- Cross-tie above the camera in a drone's nose. It keeps two metal side rings parallel and the right distance apart.
- The rings' inner faces are 26 mm apart. Each has a 2.2 mm hole on the bar's axis, in a web 2 mm thick, for an M2 x 6 screw from outside.
- On each inner face a shallow recess begins 3 mm below the axis; the bar must bear above it.
- Soft camera pads, 3 mm deep on each ring's inner face, come to 4.2 mm from the axis. Between them the nearest neighbour is the edge of a deck, 4.6 mm from the axis.
- Worst load: a side blow of 860 N along the bar (1.75 kg at 50 g).
- Outdoors, in plain sight.
- 1,500 a year.

A round tie with a thread in each end is a lathe part, so I turn it from 6061-T6 and anodise it against damp. Its length is the 26 mm gap.

The ends are necks of 5 mm diameter. At that size they sit wholly on the land above the recess, with 0.5 mm to spare. After the 0.3 mm edge chamfer and the thread's lead-in, each end face bears on a ring from 2.6 to 4.4 mm diameter, or 9.9 mm². The side blow gives 860 / 9.9 = 87 MPa, well under the alloy's yield of about 240 MPa.

An M2 x 6 screw has 4 mm left after the web, so I tap 5 mm deep and drill 7. Between the necks the bar grows to 7 mm, which keeps 1.1 mm from the deck's edge. Six grooves, 1.5 mm wide and cut down to 5 mm diameter, leave seven ribs.

The part in build123d (millimetres):

```python
"""Brow bar."""

import math
from build123d import *

M2_CORE = 1.6
LEAD_IN = 0.3
CAGE_GAP = 26
BROW_D = 7
BROW_NECK = 5
BROW_ROOT = 5
BROW_RIBS, BROW_PITCH, BROW_GROOVE = 7, 2.8, 1.5
BROW_THREAD, BROW_DRILL = 5, 7
POST_EDGE = 0.3


def blind_thread(d, core, thread, drilled):
    """A tapped hole from z = 0 down, with its drill's point."""
    with BuildPart() as hole:
        with BuildSketch(Plane.XZ):
            point = core / 2 / math.tan(math.radians(59))
            Polygon((0, 0), (0, -drilled - point), (core / 2, -drilled), (core / 2, -thread), (d / 2, -thread), (d / 2, -LEAD_IN), (d / 2 + LEAD_IN, 0), align=None)
        revolve(axis=Axis.Z)
    return hole.part


BROW_L = (BROW_RIBS - 1) * BROW_PITCH + BROW_PITCH - BROW_GROOVE
BROW_GROOVES = [CAGE_GAP / 2 + (k - (BROW_RIBS - 2) / 2) * BROW_PITCH for k in range(BROW_RIBS - 1)]

tapped = blind_thread(2, M2_CORE, BROW_THREAD, BROW_DRILL)
with BuildPart() as part:
    with Locations((0, 0, CAGE_GAP / 2)):
        Cylinder(BROW_NECK / 2, CAGE_GAP)
        chamfer(part.edges().filter_by(GeomType.CIRCLE), POST_EDGE)
        Cylinder(BROW_D / 2, BROW_L)
    with BuildSketch(Plane.XZ):
        with Locations(*[(BROW_ROOT / 2, z) for z in BROW_GROOVES]):
            Rectangle(BROW_D, BROW_GROOVE, align=(Align.MIN, Align.CENTER))
    revolve(axis=Axis.Z, mode=Mode.SUBTRACT)
    with Locations((0, 0, CAGE_GAP), Location((0, 0, 0), (180, 0, 0))):
        add(tapped, mode=Mode.SUBTRACT)

result = part.part
```
